Design the outer end of an oil-filled solenoid tube, 16,000 a year: it closes the tube, guides the armature and leads the coil's flux into it. Distances run outward from the end of the stainless tube, 20 mm outside and 18.4 mm inside, to which it is welded: the armature, 16.4 mm across, lies from -6.9 to 18.1 mm and moves 3 mm either way; the coil's steel yoke, with a 20.2 mm hole, surrounds 12 to 16 mm; and an M20 x 1 coil nut engages from 23 to 33 mm. A 5.94 mm hand pin has an 11.5 mm head that must stop at 23.6 mm, an O-ring of 1.5 mm cord at 34.1 to 36.1 mm and a tip at 40 mm, and is pushed in 7 mm; the oil peaks at 50 bar, the outer end stands in the weather, and a spanner must turn the finished tube into its flange.

This piece has to be magnetic, weldable and rust-resistant at its bare end. Stainless 430 is all three without plating. It is turned, and two flats are milled.

The 16.5 mm bore leaves 0.05 mm round the armature, which keeps the magnetic side gap small. It starts on a spigot 3 mm inside the tube, so 18 mm of the armature is still guided at full stroke. The thinnest pressure wall outside the spigot is 1.1 mm, under the thread: 5 x 16.5 / (2 x 1.1) = 37.5 N/mm² at 50 bar.

The bore's floor at 23.6 mm stops the pin's head. From there a 6 mm hole runs 14.9 mm to the end, long enough to keep the O-ring inside it when the pin is pushed in 7 mm. A tapered mouth lets the ring enter uncut.

The last 5 mm is reduced to 16.5 mm, so the nut passes over it, and has flats 14 mm apart for the spanner.

The part in FreeCAD (millimetres):

```python
"""End piece. It guides the armature, and carries the flux into it from the yoke."""

import FreeCAD as App
import Part
from FreeCAD import Vector

LEAD_W, LEAD_L = 0.5, 0.85  # 30 degree lead-in for O-rings
STROKE = 3
FLANGE_T = 10
TUBE_D, TUBE_WALL, TUBE_L = 20, 0.8, 15  # the non-magnetic gap between core and end piece
SPIGOT_D = TUBE_D - 2 * TUBE_WALL - 0.05
TUBE_AT = 32
POLE_AT = 37
GUIDE_BORE = 16.5
ARMATURE_L = 25
SPARE = 1
SHIM_T = 0.1
END_L = 38.5
END_SPIGOT = 3
END_THREAD = (20.5, 33.5)
TIP_D, TIP_FLATS = 16.5, 14
OVERRIDE_D = 6
OVERRIDE_HEAD = (11.5, 1.5)
END_AT = FLANGE_T + TUBE_AT + TUBE_L
ARMATURE_AT = FLANGE_T + POLE_AT + STROKE + SHIM_T
OVERRIDE_AT = ARMATURE_AT + ARMATURE_L + STROKE + SPARE


def turned(outline):
    """Revolves an outline of (diameter, z) about Z."""
    points = [(0, outline[0][1]), *((d / 2, z) for d, z in outline), (0, outline[-1][1])]
    points.append(points[0])
    half = Part.Face(Part.makePolygon([Vector(x, 0, z) for x, z in points]))
    return half.revolve(Vector(0, 0, 0), Vector(0, 0, 1), 360)


def rod(d, start, end):
    return Part.makeCylinder(d / 2, abs(end - start), Vector(0, 0, min(start, end)))


def block(x, y, z):
    """A box between pairs of coordinates."""
    size = [abs(b - a) for a, b in (x, y, z)]
    return Part.makeBox(*size, Vector(min(x), min(y), min(z)))


def lead_in(d, mouth, way):
    """Chamfers the mouth of a bore that runs from it along Z, up (1) or down (-1)."""
    return turned([(d + 2 * LEAD_W, mouth), (d, mouth + way * LEAD_L)])


END_INNER = [(SPIGOT_D - 0.6, -END_SPIGOT), (SPIGOT_D, 0.3 - END_SPIGOT), (SPIGOT_D, 0), (TUBE_D, 0)]
END_OUTER = [(TUBE_D, END_THREAD[1] - 0.75), (TIP_D, END_THREAD[1]), (TIP_D, END_L - 0.5), (TIP_D - 1, END_L)]
END_FLOOR = OVERRIDE_AT + OVERRIDE_HEAD[1] - END_AT

part = turned(END_INNER + END_OUTER)
part = part.cut(rod(OVERRIDE_D, -END_SPIGOT, END_L))
part = part.cut(rod(GUIDE_BORE, -END_SPIGOT, END_FLOOR))
part = part.cut(lead_in(OVERRIDE_D, END_FLOOR, 1))
for side in (-1, 1):  # spanner flats, to screw the tube into its flange
    part = part.cut(block((side * TIP_FLATS / 2, side * TUBE_D), (-TUBE_D, TUBE_D), (END_THREAD[1], END_L)))

result = part.removeSplitter()
Part.show(result)
```
